- The smooth black front of a small camera ball, round its two windows. People see it up close, and it gets wiped.
- Datum: the centre of a round recess in the ball, 84 mm across and 2.5 mm deep.
- Two collars stand in the recess, level with its rim: one 43 mm across, 18 mm above the centre, for the lens; one 22 mm across, 25 mm below the centre, for a lamp.
- The plate must not stand proud of the rim.
- The ball is printed, so its sizes vary by a tenth or two.
- No load beyond a cloth. 20 a year.

Black acrylic is coloured through and glossy as bought, so the plate needs no paint and wipes clean. The laser cuts disc and holes in one pass.

The disc is 83.6 mm across and its holes are 43.4 and 22.4 mm. That leaves 0.2 mm all round, enough for the scatter of a printed recess. Sheet of 2 mm sits 0.5 mm below the rim, which leaves room for glue and protects the edge.

The thinnest place is above the lens hole: 41.8 − 18 − 21.7 = 2.1 mm. That would be weak in a free part, but here the recess floor carries it and glue holds it, so it needs no screws.

CAD program (CadQuery, mm):

```python
"""Face plate. It is drawn lying on its back: the origin is the disc's centre on the recess floor, y points up on the ball and z out of the recess. LENS_Z and TORCH_Z are heights on the ball, so here they run along y."""

import cadquery as cq

FACE_T = 2
FACE_R = 43.5
LENS_Z = 18
LENS_D = 43
TORCH_Z = -25
TORCH_D = 22

plate = cq.Workplane("XY").circle(FACE_R - 1.7).extrude(FACE_T)
for z, d in ((LENS_Z, LENS_D), (TORCH_Z, TORCH_D)):
    plate = plate.cut(cq.Workplane("XY").center(0, z).circle((d + 0.4) / 2).extrude(FACE_T))

result = plate
```
